Main half of a robot's forearm; a second half closes it at the joint plane. 40 a year, indoors.

Datum: elbow axis and joint plane; x toward the wrist, depth toward this side.
- Elbow: the root turns within a 32 mm radius, between cheeks at depth 8.3. Reducer cup seats at depth 5, six M3 on a 17 mm circle. A 7 mm axle is pressed in on the axis. A 7 mm stop sleeve, 30.4 mm from the axis, passes from 135° to 265° as the arm folds. The bearing's inner ring (40 mm bore) rests at depth 9.5, inside the cheek's opening. A hub centres it on this half and clamps it with four M2 on a 29.6 mm circle. A 1.6 mm lead comes through the web 14.6 mm from the axis, at −30°; a clip with one M2 holds it to this half at x = 37.
- Wrist: axis at x = 206; bearing 8 × 12 × 3.5 from depth 7. The palm sweeps a 17.5 mm radius below that. The fingers reach beyond it at depths −0.6 to 2.4, and swing 90° to each side. A dust cap's O-ring grips a 34 mm round lip outside. On the lip's end, at depth 12, sits an encoder, held by two M2 19 mm apart; its 1.4 mm lead passes inward through the lip, beside the bearing.
- Gripper actuator: 12 mm round, 56 long, its back at (48, −22.8), rising 7.8° toward the wrist, centred at depth 0.9. It pulls 160 N at stall, held by its back. Its cord runs toward the wrist in a 1.6 mm liner, bonded to this half.
- Wrist motor: 12 mm round, ahead of the actuator, centred at depth 0.9. Its output shaft is at (172.5, −13.2); the body reaches 65 mm back from there, rising 10° toward the wrist. The second half carries it, and one M2 through this half's wall holds its head, which comes to depth 7.
- Second half: two 2 mm dowels, three M2 from its side and one from this side. A separate piece round the reducer takes two more M2.

Worst load: 43 N at the fingertips, 254 mm from the elbow. Every gram here loads two joints.

The cheeks leave 8.3 mm, so the half is 8 mm thick. The actuator reaches depth 6.9, so its pocket goes to 7 and leaves a 1 mm wall. That thin skin, and the accurate seats at both ends, call for milling from 7075.

To save weight, two windows turn the middle into a frame. Near the elbow, 43 N sideways gives about 9 N m. Even if the top rail, 4 × 8 mm, carried that alone, it would see 9,000 × 6 / (4 × 8²) = 211 MPa, under half of 7075's yield. The lower rail is deep because it houses the actuator and the wrist's motor; two M2 screws in a solid seat behind the actuator take its pull.

At the elbow a 3 mm web carries axle and reducer screws, and a 1.5 mm raised boss brings the bearing to its height, clear of the cheek. A notch in the root's rim meets the stop sleeve at both ends of travel. The wrist's room is 36 mm across, and the 34 mm lip outside has a rounded lead-in for the O-ring.

The model, in CadQuery:

```python
"""Near forearm. Carries the claw's actuator with its cord, and the wrist's encoder."""

import math
import cadquery as cq

FOREARM = 206
ELBOW_FOLD = 85.6
ELBOW_RANGE = (ELBOW_FOLD - 130, ELBOW_FOLD)
RING_PRESS = 0.008
GLUE = 0.03
RING_SLIP = 0.01
MASTER_D = 2  # a pin through this hole and its fellow in the cheek sets the elbow's zero, with the arm straight
LEAD_IN = 0.4
PITCH = {2: 0.4, 2.5: 0.45, 3: 0.5, 4: 0.7, 5: 0.8, 6: 1, 8: 1.25}
CLEAR = {2: 2.4, 2.5: 2.9, 3: 3.4, 4: 4.5, 5: 5.5, 6: 6.6}
COUNTERBORE = {2: 4.2, 2.5: 5, 3: 6, 4: 8, 5: 9.5, 6: 11}


def polar(r, angle, centre=(0, 0)):
    return (centre[0] + r * math.cos(math.radians(angle)), centre[1] + r * math.sin(math.radians(angle)))


def ring(r, count, first=0):
    return [polar(r, first + 360 * k / count) for k in range(count)]


def turned_by(points, angle):
    return [polar(math.hypot(x, y), angle + math.degrees(math.atan2(y, x))) for x, y in points]


OVERRUN, FOLD_OVERRUN = 2, 0.5  # degrees past its range at which the elbow meets its stop sleeve, straight and folded; less when folded, so that the sleeve gives before the links meet
WRIST_CAP = (19.5, 16.5, 8, 17, 4, 1.2, 0.8, 1.2)
LIP_LEAD, LIP_ANGLE, LIP_EDGE = 1, 20, 0.3  # the O-ring's lead-in to ISO 3601-2: length, angle and the radius of its edges
LIP_TAPER = LIP_LEAD * math.tan(math.radians(LIP_ANGLE))
CLIP_SCREW = (0, 5)
CLIP_THREAD = 3.6
FORE_CLIP, FORE_CLIP_RIB = (37, -14.7, 2.5), [(34, -6), (40.6, -6), (40.6, -27.2), (34, -24.8)]
SPLINE_D = 50
FLEXSPLINE_SCREWS = ring(8.5, 6)
FORE_WEB = 5
ELBOW_BEARING = (40, 51, 5)
ELBOW_BEARING_Z = 9.5
AXLE_BEARING = (7, 11, 3)
ELBOW_HUB_SEAT = ELBOW_BEARING[0] - RING_SLIP - RING_PRESS
ELBOW_CABLE_ANGLE = -30
ELBOW_WIRE_HOLE = polar(14.6, ELBOW_CABLE_ANGLE)
ELBOW_HUB_SCREWS = ring(14.8, 4, 15)
ELBOW_STOP_R = 30.4
ELBOW_STOP_ANGLE = 135
ELBOW_BUFFER_D = 7
ELBOW_MASTER = (28, 0)
FORE_HALF, FORE_FLOOR, FORE_ROOT_R, WRIST_R, WRIST_ROOM_R = 8, 7, 31, 19.5, 18
FORE_EDGE, FORE_SCREW_Z = 0.6, 5
FORE_SIDE = [(0, 25), (FOREARM, 14.3), (FOREARM, -15.2), (104, -33.5, 20), (47, -31, 10), (10, -17)]
FORE_WINDOWS = [[(41.5, 18.7, 2.2), (121, 14.8, 2.2), (99.5, -8.6, 2.2), (44.5, -5.3, 2.2)], [(106.5, -8, 1.6), (126, 12.6, 2.2), (176.5, 9, 2.2), (173.5, -3.7, 2.2)]]
FORE_ROOM = [(20, -5, 2.2), (43, -7, 2.2), (102, -10, 5), (174.8, -5.2, 2.2), (178.5, 6, 2.2), (196, 10, 2.2), (196, -15.3, 2.2), (107, -31.2, 2.2), (106, -25, 2.2),
             (98.5, -25, 2.2), (98, -31.6, 2.2), (47.3, -29.4, 8), (16, -17.5, 2.2)]
ACTUATOR_SEAT = [(47.3, -29.4, 1.6), (45.8, -17.8, 1), (39.5, -18.6, 1), (40.4, -26.8, 1.6)]  # in the near half
FINGER_SLOT, FINGER_SLOT_X = (-0.9, 2.7), 178.5
FORE_NEAR_SCREW, FORE_SCREWS, FORE_DOWELS = (102.5, -29.4), [(35.5, 17), (125, 15.4), (172, 12.8)], [(156, 13.6), (38, 6)]
FORE_ROOT_SCREWS = [polar(30.15, a) for a in (5, 35)]
MODULE = 0.5
WRIST_TEETH = 68
IDLER_TEETH = 30
PINION_TEETH = 16
TRAIN_ANGLE = 201.5
WRIST_MOTOR_TILT = 10
IDLER_AT = polar(MODULE * (WRIST_TEETH + IDLER_TEETH) / 2, TRAIN_ANGLE, (FOREARM, 0))
PINION_AT = polar(MODULE * (IDLER_TEETH + PINION_TEETH) / 2, TRAIN_ANGLE, IDLER_AT)
WRIST_HEAD_HOLE = (-0.5, -3.6)
WRIST_BEARING = (8, 12, 3.5)
WRIST_SEAT = WRIST_BEARING[1] - RING_PRESS
WRIST_ENCODER_SCREWS = ring(9.5, 2, 90)
WRIST_PORT = [(-9.5, -1), (-14.4, -1.5)]
ACTUATOR_AT = (48, -22.8)
ACTUATOR_SLOPE = 7.8
ACTUATOR_HOLES = [(-5.3, -1.5), (-5.3, 3.1)]
CORD_HOLE_D = 1
TENDON_Z = 3.5
LINER = (CORD_HOLE_D, 1.6)
LINER_LENGTH = 32
LINER_ENDS = [(97, 0, 1.2), (129, -0.6, TENDON_Z)]  # from the actuator's back, as is the ledge in the near half on which the liner is bonded
LINER_START = cq.Vector(*LINER_ENDS[0])
LINER_DIR = (cq.Vector(*LINER_ENDS[1]) - LINER_START).normalized()
LINER_LEDGE, LINER_LEDGE_Z = [(103, -0.4), (111, -0.4), (111, 2), (103, 2.5)], 3


def rounding(before, corner, after, r):
    """Start, middle and end of the arc that rounds a corner."""
    a, b = (before - corner).normalized(), (after - corner).normalized()
    half = a.getAngle(b) / 2
    run = r / math.tan(half)
    return corner + a * run, corner + (a + b).normalized() * (r / math.sin(half) - r), corner + b * run


def outline(corners, plane="XY", origin=(0, 0, 0)):
    """A closed wire through (x, y) or (x, y, r): r rounds the corner."""
    points = [cq.Vector(c[0], c[1]) for c in corners]
    path = cq.Workplane(plane, origin=origin)
    for k, corner in enumerate(corners):
        start, middle, end = points[k], None, None
        if len(corner) > 2:
            start, middle, end = rounding(points[k - 1], points[k], points[(k + 1) % len(points)], corner[2])
        path = path.lineTo(start.x, start.y) if k else path.moveTo(start.x, start.y)
        if middle is not None:
            path = path.threePointArc((middle.x, middle.y), (end.x, end.y))
    return path.close()


def slab(corners, z0, z1):
    """The outline extruded from z0 to z1."""
    return outline(corners, origin=(0, 0, z0)).extrude(z1 - z0)


def slot_between(a, b, width, z0, z1):
    plane = cq.Plane(origin=((a[0] + b[0]) / 2, (a[1] + b[1]) / 2, z0), xDir=(b[0] - a[0], b[1] - a[1], 0), normal=(0, 0, 1))
    return cq.Workplane(plane).slot2D(math.dist(a, b) + width, width).extrude(z1 - z0)


def posts(places, d, z0, z1):
    return cq.Workplane("XY", origin=(0, 0, min(z0, z1))).pushPoints(places).circle(d / 2).extrude(abs(z1 - z0))


def tapped(places, d, face, depth):
    """Blind threads going up from the face; the drill goes two pitches further."""
    drill = posts(places, round(d - PITCH[d], 2), face, face + depth + 2 * PITCH[d])
    return posts(places, d, face, face + depth).union(drill)


def counterbored(places, d, face, seat, back):
    return posts(places, CLEAR[d], face, back).union(posts(places, COUNTERBORE[d], face, seat))


def cone(place, d, face, depth):
    """A 90 degree mouth, d across at the face, going up for a positive depth."""
    return cq.Workplane(obj=cq.Solid.makeCone(d / 2, d / 2 - abs(depth), abs(depth), cq.Vector(*place, face), cq.Vector(0, 0, math.copysign(1, depth))))


def sunk_d(d):
    """The countersink for an ISO 10642 head."""
    return round(2.24 * d + 0.1, 2)


def cap_lip(radius, height):
    """Section corners of the rim that a cap's O-ring slides onto, from its foot up."""
    return [(radius, 0), (radius, height - LIP_LEAD, LIP_EDGE), (radius - LIP_TAPER, height, LIP_EDGE)]


def on_wrist(places):
    return [(FOREARM + x, y) for x, y in places]


def on_wrist_motor(places):
    return [(PINION_AT[0] + x, PINION_AT[1] + y) for x, y in turned_by(places, WRIST_MOTOR_TILT)]


def on_actuator(places):
    return [(ACTUATOR_AT[0] + x, ACTUATOR_AT[1] + y) for x, y in turned_by(places, ACTUATOR_SLOPE)]


def forearm_side():
    """The plate, with the inside corners rounded where it runs into the root and the wrist."""
    return (
        slab(FORE_SIDE, 0, FORE_HALF)
        .union(posts([(0, 0)], 2 * FORE_ROOT_R, 0, FORE_HALF))
        .union(posts([(FOREARM, 0)], 2 * WRIST_R, 0, FORE_HALF))
        .edges("|Z")
        .filter(lambda e: 15 < e.Center().x < 30 or 190 < e.Center().x < 200)
        .fillet(6.5)
    )


def stop_notch():
    """In the rim of the forearm's root; its ends meet the elbow's buffer."""
    beyond = OVERRUN + math.degrees(math.asin(ELBOW_BUFFER_D / 2 / ELBOW_STOP_R))
    start, sweep, r = ELBOW_STOP_ANGLE - beyond, ELBOW_RANGE[1] - ELBOW_RANGE[0] + 2 * beyond - OVERRUN + FOLD_OVERRUN, ELBOW_STOP_R - ELBOW_BUFFER_D / 2 - 0.5
    return (
        cq.Workplane("XY")
        .polyline([polar(r, start), *[polar(60, start + sweep * k / 4) for k in range(5)], polar(r, start + sweep)])
        .threePointArc(polar(r, start + sweep / 2), polar(r, start))
        .close()
        .extrude(FORE_HALF)
        .edges("|Z")
        .filter(lambda e: math.hypot(e.Center().x, e.Center().y) < r + 1)
        .fillet(1.6)
    )


def forearm_half(room):
    """What both halves share, as the near one has it."""
    wrist, (bore, outside, width) = (FOREARM, 0), WRIST_BEARING
    half = forearm_side()
    for window in FORE_WINDOWS:
        half = half.cut(slab(window, 0, FORE_HALF))
    half = half.faces(">Z").edges().chamfer(FORE_EDGE)
    lip = outline([(0, 0), *cap_lip(WRIST_CAP[3], WRIST_CAP[4]), (0, WRIST_CAP[4])], "XZ", (*wrist, FORE_HALF)).revolve(360, (0, 0, 0), (0, 1, 0))
    return (
        half.union(lip)
        .cut(slab(room, 0, FORE_FLOOR))
        .cut(posts([wrist], 2 * WRIST_ROOM_R, 0, FORE_FLOOR))
        # the bearing's bore, with a lead-in at its mouth
        .cut(posts([wrist], WRIST_SEAT, FORE_FLOOR, FORE_FLOOR + width + 0.1))
        .cut(cone(wrist, WRIST_SEAT + 2 * LEAD_IN, FORE_FLOOR, LEAD_IN))
        .cut(posts([wrist], outside - 1.6, FORE_FLOOR, FORE_HALF + WRIST_CAP[4]))
    )


r, boss = ELBOW_BEARING[0] / 2, FORE_HALF + WRIST_CAP[4]
half = forearm_half([*FORE_ROOM[:-2], *ACTUATOR_SEAT, FORE_ROOM[-1]])
half = half.cut(slab([(FINGER_SLOT_X, -30), (240, -30), (240, 30), (FINGER_SLOT_X, 30)], 0, FINGER_SLOT[1]))

# elbow
hub = cq.Workplane("XY", origin=(0, 0, FORE_HALF)).circle(r + 2.3).circle(ELBOW_HUB_SEAT / 2).extrude(ELBOW_BEARING_Z - FORE_HALF)
half = (
    half.cut(posts([(0, 0)], SPLINE_D + 4, 0, FORE_WEB))
    .cut(stop_notch())
    .union(hub)
    .cut(posts([(0, 0)], AXLE_BEARING[0], FORE_WEB, FORE_HALF))
    .cut(posts(FLEXSPLINE_SCREWS, CLEAR[3], FORE_WEB, FORE_HALF))
    .cut(posts(ELBOW_HUB_SCREWS, 2, FORE_WEB, FORE_HALF))
    .cut(posts([ELBOW_MASTER], MASTER_D, FORE_HALF - 1.8, FORE_HALF))
    .cut(slot_between(ELBOW_WIRE_HOLE, polar(30, ELBOW_CABLE_ANGLE), 5, 0, FORE_FLOOR))
    .cut(slot_between(ELBOW_WIRE_HOLE, polar(16.5, ELBOW_CABLE_ANGLE), 5, 0, FORE_HALF))
)

# screws and dowels
head_hole = on_wrist_motor([WRIST_HEAD_HOLE])[0]
half = (
    half.cut(counterbored([FORE_NEAR_SCREW], 2, FORE_HALF, FORE_SCREW_Z, 0))
    .cut(posts([head_hole], CLEAR[2], FORE_FLOOR, FORE_HALF))
    .cut(cone(head_hole, sunk_d(2), FORE_HALF, -(sunk_d(2) - CLEAR[2]) / 2))
    .cut(tapped(FORE_SCREWS + FORE_ROOT_SCREWS + on_actuator(ACTUATOR_HOLES), 2, 0, 5.6))
    .cut(posts(FORE_DOWELS, 2, 0, 4.5))
)

# the clip's rib and the liner's ledge
clip_screw = (FORE_CLIP[0] + CLIP_SCREW[0], FORE_CLIP[1] + CLIP_SCREW[1])
liner = [(LINER_START + LINER_DIR * z).toTuple()[:2] for z in (0, LINER_LENGTH / 2)]
half = (
    half.union(slab(FORE_CLIP_RIB, FORE_CLIP[2], FORE_FLOOR))
    .cut(tapped([clip_screw], 2, FORE_CLIP[2], CLIP_THREAD))
    .union(slab(on_actuator(LINER_LEDGE), 0, FORE_FLOOR))
    .cut(slot_between(*on_actuator(liner), LINER[1] + GLUE, 0, LINER_LEDGE_Z))
)

# the wrist's encoder
half = (
    half.cut(posts(on_wrist(WRIST_ENCODER_SCREWS), 2, FORE_FLOOR, boss))
    .cut(slot_between(*on_wrist(WRIST_PORT), 3.2, FORE_FLOOR, boss))
)

result = half
```
